Each oil line of a robot tool changer ends in a self-closing valve. This part houses the tool side's valve and lets it be changed from the front. Depths are from the mating face. 1,200 a year.
- The block has a seat at 9.5, an M27 x 1.5 thread to 24.3 and a flat floor at 26.7. An O-ring lies in a groove 32.4 mm across at the seat.
- Neighbours are 40 mm apart; each has a well 42 mm across for a tool.
- The opposite valve's flat face stops 0.2 mm in front of the mating face.
- Inside slides a sleeve: 18 mm nose, 19.4 mm collar. Its collar must stop at 1.5, and it moves back 7 mm against a spring 18.6 mm across.
- A fixed stem is pressed in from behind. Its foot is 21 mm across, sits between 21 and 26.5, and seals with an O-ring.
- Oil at 100 bar stands behind and round the thread; the spring's space is dry.

This is a turned part with a milled hexagon, in 303 stainless, which cuts cleanly and resists coolant.

The bore follows the valve. An 18.2 mm mouth guides the nose. A step at 1.5 mm stops the collar. A 19.6 mm chamber holds the spring, and a shoulder at 21 mm takes the stem's foot, which oil pushes forward. The body ends at 26.5, so the block's floor keeps the stem from backing out. A flared end leads the stem's O-ring in.

The hexagon is 30 mm across flats with corners turned to 33, which leaves 4.5 mm for a socket's wall in the well. Below it a 36 mm flange covers the O-ring groove and sets the height.

The thread relief is the thinnest section over the dry chamber, 2.6 mm. Oil outside it gives 10 x 12.4 / 2.6 = 48 MPa, and the oil under the flange pulls it lengthwise with about 19 MPa.

The model, in CadQuery:

```python
"""Coupler body."""

import math
import cadquery as cq

SCALLOP_DEPTH = 9.5
CARTRIDGE_AF, CARTRIDGE_HEX_D, CARTRIDGE_HEX_H, CARTRIDGE_D = 30, 33, 7, 36
NOSE_D = 18
CARTRIDGE_TAP_D = 27
CARTRIDGE_L, THREAD_END = 26.5, -22
RELIEF_D, RELIEF_TOP, RELIEF_WIDTH = 24.8, -SCALLOP_DEPTH, 3
CHAMBER_D = 19.6
SPIDER_D = 21
STEM_FOOT_Z = -21
SLIDER_STOP = 1.5


def turned(profile):
    """A solid of revolution about z, from (diameter, z) corners."""
    return (
        cq.Workplane("XZ")
        .polyline([(d / 2, z) for d, z in profile])
        .close()
        .revolve(360, (0, 0, 0), (0, 1, 0))
    )


def bar(outline):
    """An outline from top to bottom, closed along the axis."""
    return turned([(0, outline[0][1]), *outline, (0, outline[-1][1])])


CARTRIDGE_OUTLINE = [
    (CARTRIDGE_HEX_D, 0),
    (CARTRIDGE_HEX_D, -CARTRIDGE_HEX_H),
    (CARTRIDGE_D, -CARTRIDGE_HEX_H),
    (CARTRIDGE_D, RELIEF_TOP),
    (RELIEF_D, RELIEF_TOP),
    (RELIEF_D, RELIEF_TOP - RELIEF_WIDTH),
    (CARTRIDGE_TAP_D, RELIEF_TOP - RELIEF_WIDTH),
    (CARTRIDGE_TAP_D, THREAD_END + 1),
    (RELIEF_D, THREAD_END),
    (RELIEF_D, -CARTRIDGE_L),
]
SOCKET_BORE = [
    (NOSE_D + 0.2, 0),
    (NOSE_D + 0.2, -SLIDER_STOP),
    (CHAMBER_D, -SLIDER_STOP),
    (CHAMBER_D, STEM_FOOT_Z),
    (SPIDER_D, STEM_FOOT_Z),
    (SPIDER_D, 0.8 - CARTRIDGE_L),
    (SPIDER_D + 0.8, -CARTRIDGE_L),
]

hex_flats = (
    cq.Workplane("XY")
    .circle(CARTRIDGE_D / 2)
    .polygon(6, CARTRIDGE_AF / math.cos(math.pi / 6))
    .extrude(-CARTRIDGE_HEX_H)
)

result = bar(CARTRIDGE_OUTLINE).cut(hex_flats).cut(bar(SOCKET_BORE))
```
